- Fixes a spray nozzle's hanging rod under a drone's motor mount.
- Datum: the mount's flat underside, at the rod's axis.
- The underside is 46 mm wide, with two M4 threads 15 mm either side of the datum, in line with the arm.
- Rod: tube, 15 mm outside and 12 mm inside, with a 3 mm cross hole 7 mm from its top for a pin 20 mm long. The pin sets the direction of the spray fan, which spreads square to the pin.
- Every fan must lie across the line of flight, but the four arms point at 0, 60, 120 and 180° to the fan. One part has to serve all four.
- The rod and nozzle weigh about 0.13 kg and reach 245 mm down. A 2 g jolt pulls them sideways with 2.5 N; crops brush them too.
- Fertiliser and daily washing; 1,200 a year.

The arms differ by steps of 60°, so the flange has six 4.5 mm holes on a 15 mm radius, of which two are used. Turning it by one hole brings the pin back along the line of flight, and so the fan across it.

Everything but the holes is round, so it is turned from 6061-T6 bar and drilled in a jig. The disc is 44 mm across and 5 mm thick, within the mount's width. The boss below is 22 mm across: it covers the 20 mm pin and leaves 0.5 mm beside the heads of M4 cap screws.

The rod enters a 15.05 mm bore for 14 mm and stops on a shoulder where the bore narrows to 12 mm. That puts the rod's cross hole at the pin hole, in the middle of the seat. Loads are small; the seat's length is there to keep the rod from wobbling.

The part in build123d (millimetres):

```python
"""Rod flange."""

from build123d import *

ARMS = range(6)
CLEAR = {3: 3.4, 4: 4.5, 5: 5.5, 6: 6.6, 8: 9}
ROD_D = 15
ROD_WALL = 1.5
ROD_SEAT = 14
ROD_PLAY = 0.05
ROD_PIN = (3, 20)
FLANGE_D, FLANGE_T, FLANGE_BOSS_D, FLANGE_H, FLANGE_SCREWS = 44, 5, 22, 20, (-15, 15)
FLANGE_OUT = [(FLANGE_BOSS_D - 4, -FLANGE_H), (FLANGE_BOSS_D, 2 - FLANGE_H), (FLANGE_BOSS_D, -FLANGE_T), (FLANGE_D - 1, -FLANGE_T), (FLANGE_D, 0.5 - FLANGE_T), (FLANGE_D, 0)]
FLANGE_IN = [(ROD_D + 1, -FLANGE_H), (ROD_D + ROD_PLAY, 0.5 - FLANGE_H), (ROD_D + ROD_PLAY, ROD_SEAT - FLANGE_H), (ROD_D - 2 * ROD_WALL, ROD_SEAT - FLANGE_H), (ROD_D - 2 * ROD_WALL, 0)]


def half_section(outside, inside=None, axis="Z"):
    """The sketch of a turned piece, from its outlines."""
    inside = inside or [(0, outside[0][1]), (0, outside[-1][1])]
    corners = [(d / 2, h) if axis == "Z" else (h, d / 2) for d, h in [*outside, *inside[::-1]]]
    with BuildSketch(Plane.XZ if axis == "Z" else Plane.XY) as half:
        with BuildLine():
            Polyline(*corners, close=True)
        make_face()
    return half.sketch


def facing(point, way, x_dir=None):
    """A place whose Z axis points that way."""
    return Plane(point, x_dir=x_dir, z_dir=way).location


with BuildPart() as flange:
    revolve(half_section(FLANGE_OUT, FLANGE_IN), Axis.Z)
    with PolarLocations(FLANGE_SCREWS[1], len(ARMS)):
        Hole(CLEAR[4] / 2)
    with Locations(facing((0, 0, ROD_SEAT / 2 - FLANGE_H), (0, 1, 0))):
        Hole(ROD_PIN[0] / 2)

result = flange.part
```
